- This layer separates the high-voltage winding of a small mains transformer from the 6.3 V heater winding wound over it.
- Underneath, the high-voltage winding and the tape at its ends form a square of 48.8 mm with 10.2 mm corners. It fills the 24 mm between the bobbin's cheeks.
- Both windings are 18 mm long and start 3 mm from each cheek.
- Up to 813 V stands between them at the crest. The path along surfaces from one to the other must be at least 6 mm.
- The cheeks are 55 mm square. Over this layer the heater winding and its cover still need 2.3 mm a side, which leaves 0.8 mm a side here.
- The heater wire is wound on under tension, so the surface must be even.
- 400 a year.

The distance along surfaces decides the width. A film only as long as the windings would end level with their copper, with 0.5 mm round its edge from one to the other. I therefore run it the full 24 mm, from cheek to cheek. The path is then 3 mm out to the cheek, 0.5 mm round the edge and 3 mm back, or 6.5 mm against the 6 mm asked.

It is insulating film, wound straight onto the high-voltage winding in the winding machine and held by varnish. That needs no tool, and the film follows the 10.2 mm corners without a gap.

The build is 0.5 mm a side. At 813 V that is 813/0.5, or about 1.6 kV/mm. It makes the outside 49.8 mm square and leaves 0.3 mm of the room for uneven winding. With no step along its length, the heater wire has a flat bed.

The model, in FreeCAD:

```python
"""Secondary wrap."""

import FreeCAD as App
import Part
from FreeCAD import Vector

BOBBIN_TUBE = 30.4
SECONDARY_L = 24
SECONDARY_BUILDS = [9.2, 0.5, 1.8, 0.5]  # high voltage, wrap, heater, wrap
builds = SECONDARY_BUILDS
number = 1
length = SECONDARY_L


def rounded_block(side, radius):
    block = Part.makeBox(side, side, length, Vector(-side / 2, -side / 2, 0))
    corners = [e for e in block.Edges if e.BoundBox.ZLength > length / 2]
    return block.makeFillet(radius, corners)


under, over = sum(builds[:number]), sum(builds[:number + 1])
outer = rounded_block(BOBBIN_TUBE + 2 * over, 1 + over)
inner = rounded_block(BOBBIN_TUBE + 2 * under, 1 + under)
winding = outer.cut(inner)

result = winding
Part.show(result)
```
